The side brush of a robot vacuum cleaner turns at about 150 rpm, and its motor at 6,400 rpm. Two intermediate shafts lie between them, and this job is the gearing on those two.

The four axes stand in a straight line, 13.5 mm apart. The motor has a 12-tooth pinion of module 0.5, shift +0.3, with teeth from 8.7 to 12.4 mm above the case's mounting face. The brush's spindle has a 42-tooth wheel of module 0.5, shift −0.3, from 2.75 to 5.5 mm. The intermediate pins are 2 mm steel and fixed. Their bosses leave 5.35 to 11.65 mm on the pin next to the motor, and 2.35 to 8.65 mm on the other.

A jammed brush puts 0.12 N·m on the spindle. Each machine has two such drives; we build 50,000 machines a year.

From 6,400 to 150 rpm is 43:1, or 3.5 in each of three equal steps. With 13.5 mm between axes and module 0.5, that is 12 teeth driving 42 each time. Both shafts can then carry the same gear, so one mould serves all 200,000 pieces.

The gear has a 42-tooth wheel 2.5 mm wide and a 12-tooth pinion 3.5 mm long, 6 mm in all. The pin positions set the two gears 3 mm apart in height, so each wheel passes its neighbour's with 0.5 mm to spare.

I mould it in acetal, which runs on the steel pins through a 2.15 mm bore without a bush. The jam loads the last pinion with 0.12 N·m / 10.5 mm = 11 N. On the spindle wheel's 2.75 mm width that makes 11 / (2.75 × 0.5 × 0.3) = 27 MPa, well within acetal's strength.

The part in FreeCAD (millimetres):

```python
"""Side gear, drawn standing on its wheel; in the case it is turned over, with its pinion toward the mounting face."""

import FreeCAD as App
import Part
from FreeCAD import Vector
from math import acos, cos, degrees, pi, radians, sin, tan


def polar(r, angle):
    return Vector(r * cos(radians(angle)), r * sin(radians(angle)), 0)


PRESSURE_ANGLE, ADDENDUM, SHIFT, BACKLASH = 20, 0.95, 0.3, 0.1
PIN_BORE = 2.15
PINION_TEETH = 12
PINION_MODULE = 0.5
SIDE_STAGE = (PINION_MODULE, PINION_TEETH, 42)
SIDE_GEAR_HEIGHT = 6


def straight(face, z0, z1):
    """Extrudes a face from z0 to z1."""
    return face.translated(Vector(0, 0, z0)).extrude(Vector(0, 0, z1 - z0))


def turned(points):
    """Revolves a profile of (r, z) about the z axis."""
    profile = Part.makePolygon([Vector(r, 0, z) for r, z in [*points, points[0]]])
    return Part.Face(profile).revolve(Vector(0, 0, 0), Vector(0, 0, 1), 360)


def hole(d, z0, z1, lead):
    """Plain hole, with a lead-in at z0."""
    return turned([(0, z0), (d / 2 + lead, z0), (d / 2, z0 + lead), (d / 2, z1), (0, z1)])


def teeth(module, count, shift):
    """Involute spur teeth, one of them on the x axis."""
    slope, pitch = radians(PRESSURE_ANGLE), module * count / 2
    base, tip, root = pitch * cos(slope), pitch + module * (ADDENDUM + shift), pitch - module * (1.25 - shift)

    def half(r):
        roll = acos(min(1, base / r))
        return degrees((pi / 2 + 2 * shift * tan(slope) - BACKLASH / module / 2) / count + tan(slope) - slope - tan(roll) + roll)

    flank, step, edges = (root, (max(root, base) + tip) / 2, tip), 360 / count, []
    for a in (k * step for k in range(count)):
        rise, fall = [polar(r, a - half(r)) for r in flank], [polar(r, a + half(r)) for r in flank[::-1]]
        edges += [Part.Arc(*rise).toShape(), Part.makeLine(rise[2], fall[0]), Part.Arc(*fall).toShape(),
                  Part.makeLine(fall[2], polar(root, a + step - half(root)))]
    return Part.Face(Part.Wire(edges))


def pinion_of(stage):
    return teeth(stage[0], stage[1], SHIFT)


def wheel_of(stage):
    return teeth(stage[0], stage[2], -SHIFT)


driven = SIDE_STAGE
driving = SIDE_STAGE
width = 2.5
height = SIDE_GEAR_HEIGHT

wheel = straight(wheel_of(driven), 0, width)
pinion = straight(pinion_of(driving), width, height)
gear = wheel.fuse(pinion).removeSplitter()

result = gear.cut(hole(PIN_BORE, 0, height, 0.25))
Part.show(result)
```
